- Supply-side winding of one of a transformer's two coils; 2,400 a year.
- It gives 4 V a turn and carries 104 A day and night. A short circuit puts an estimated 2.3 kA through it for 2 s.
- It needs connections for 252, 240, 228 and 216 V, reached from the front. Each takes an upright M8 x 30 bolt with 24 mm washers.
- Datum: the core leg's middle. The winding goes over an insulating barrier 152 mm wide and 198 mm deep, with 34 mm corners.
- The yokes are 330 mm apart; keep 15 mm from each.
- An identical coil stands 200 mm to one side, centre to centre. Terminals stand 199 mm in front.
- The start is welded to a 20 x 4 mm lead at the top front, 20 mm off the middle.
- Cooling is by rising air at 40 °C. Insulation is 220 °C class, varnished.

**Turns and strip.** 252 V at 4 V a turn needs 63 turns. One paper-wrapped aluminium strip of 8.5 x 6.7 mm has 57 mm², so it runs at 104 / 57 = 1.8 A/mm². Two layers, wound down and back up, fill the 300 mm height and bring both start and taps to the top.

**Cooling.** A 10 mm duct parts the layers at front and rear. At the sides only 0.38 mm of paper parts them, which keeps the winding 184 mm wide. Ducts there too would make it 204 mm, and the coils stand 200 mm apart. The paper's slot stops 20 mm above the bottom, where the strip climbs from one layer to the other.

**Taps.** At turns 63, 60, 57 and 54 the strip is bared and bent into an eye round a 9 mm hole. It stays unbroken, so no tap needs a weld. The eyes' centres stand 24 mm out from the coil. Only 19 mm of height lies between one eye and the next, too little for a 30 mm bolt, so successive eyes are also set at least 24 mm apart sideways.

The part in build123d (millimetres):

```python
"""Primary winding. Two layers that lie on each other at the sides and part for an air duct at front and rear; start and taps are at the top."""

from math import acos, degrees, radians, sin
from build123d import *

LIMB = 90
STACK = 110
WIRE = (8.5, 6.7)  # aramid-wrapped aluminium
PRIMARY_TURNS = 63
WINDING_H = 300
MARGIN = 8  # the paper between the layers stands so far past the winding's top
TUBE_T, TUBE_R, TUBE_PLAY = 2, 5, 2
LAYER, DUCT, BARRIER_T = 8, 10, 1
ROWS = 33  # rows of strip in a layer, of which the helix takes one turn's
ROW_PITCH = WINDING_H / ROWS
SEAM_W, SEAM_DEPTH = ROW_PITCH - WIRE[0], 0.5  # between two rows
PAPER_T, CLIMB = 0.38, 20  # aramid paper parts the layers, except where the primary's strip climbs from one to the other
WEDGE_T = 5
BORE_X, BORE_Y = LIMB / 2 + TUBE_PLAY, STACK / 2 + WEDGE_T
SECONDARY_BUILD = TUBE_T
BARRIER_BUILD = SECONDARY_BUILD + 2 * LAYER + DUCT
PRIMARY_BUILD = BARRIER_BUILD + BARRIER_T
COIL_BUILD = PRIMARY_BUILD + 2 * LAYER
PRIMARY_DUCT_Y = BORE_Y + PRIMARY_BUILD + DUCT + LAYER
COIL_FACE_Y = PRIMARY_DUCT_Y + DUCT + LAYER
TAP_TURNS = (63, 60, 57, 54)
TAP_W, TAP_T = WIRE
TAP_R, TAP_NECK, TAP_REACH = 4.5, 1, 24  # the eye closes round an M8 bolt, to this gap between its legs
TAP_STAGGER = 24  # each tap's bolt clears the next tap, and the first stands beside the start's lead
TAP_XS = [k * TAP_STAGGER for k in (0, 1, -1, 0)]
TAP_ZS = [WINDING_H / 2 - (1.5 + PRIMARY_TURNS - turn) * ROW_PITCH for turn in TAP_TURNS]  # each on its own turn, the first just below a band that binds the coil's top 8 mm


def girth(build, ducts=0):
    """Width, depth and corner radius of the coil at a build over the tube's bore, outside so many end ducts."""
    return 2 * (BORE_X + build), 2 * (BORE_Y + build + ducts * DUCT), TUBE_R + build


def sleeve(build, ducts, thickness, height):
    with BuildPart() as part:
        with BuildSketch():
            RectangleRounded(*girth(build + thickness, ducts))
            RectangleRounded(*girth(build, ducts), mode=Mode.SUBTRACT)
        extrude(amount=height / 2, both=True)
    return part.part


def seams(build, ducts):
    """The seams between the rows of the layer whose face lies at that build."""
    seam = sleeve(build - SEAM_DEPTH, ducts, SEAM_DEPTH, SEAM_W)
    return [Pos(0, 0, row * ROW_PITCH - WINDING_H / 2) * seam for row in range(1, ROWS)]


def tap_loop():
    """The winder bares the primary's own strip and bends it round a pin, unbroken; coil's face on y = 0, eye toward -y."""
    r, neck = TAP_R + TAP_T / 2, (TAP_NECK + TAP_T) / 2
    flare = degrees(acos((neck + r) / (2 * r)))
    with BuildSketch() as loop:
        with BuildLine():
            root = JernArc((-neck - r, TAP_T / 2), (1, 0), r, -90)
            leg = Line(root @ 1, (-neck, 2 * r * sin(radians(flare)) - TAP_REACH))
            shoulder = JernArc(leg @ 1, leg % 1, r, -flare)
            eye = JernArc(shoulder @ 1, shoulder % 1, r, 180 + 2 * flare)
            shoulder = JernArc(eye @ 1, eye % 1, r, -flare)
            leg = Line(shoulder @ 1, (neck, TAP_T / 2 - r))
            JernArc(leg @ 1, leg % 1, r, -90)
        trace(line_width=TAP_T)
    return loop.sketch


def make_primary_layer_insulation():
    """Lines the outer layer, and stands past the top, where the winding's whole voltage lies between the layers."""
    sheet = sleeve(PRIMARY_BUILD + LAYER, 2, PAPER_T, WINDING_H + MARGIN - CLIMB)
    with BuildPart() as paper:
        with Locations((0, 0, (MARGIN + CLIMB) / 2)):
            add(sheet)
    return paper.part


paper, grooves, loop = make_primary_layer_insulation(), seams(COIL_BUILD, 2), tap_loop()
with BuildPart() as coil:
    with BuildSketch():
        RectangleRounded(*girth(COIL_BUILD, 2))
        RectangleRounded(*girth(PRIMARY_BUILD, 1), mode=Mode.SUBTRACT)
    extrude(amount=WINDING_H / 2, both=True)
    with BuildSketch():
        width, depth, radius = girth(PRIMARY_BUILD + LAYER, 2)
        RectangleRounded(width, depth, radius)
        Rectangle(width - LAYER, depth, mode=Mode.INTERSECT)  # varnish fills the duct's thin ends
        RectangleRounded(*girth(PRIMARY_BUILD + LAYER, 1), mode=Mode.SUBTRACT)
    extrude(amount=WINDING_H / 2, both=True, mode=Mode.SUBTRACT)
    add(paper, mode=Mode.SUBTRACT)
    add(grooves, mode=Mode.SUBTRACT)
    for x, z in zip(TAP_XS, TAP_ZS):
        extrude(Pos(x, -COIL_FACE_Y, z) * loop, amount=TAP_W / 2, both=True)

result = coil.part
```
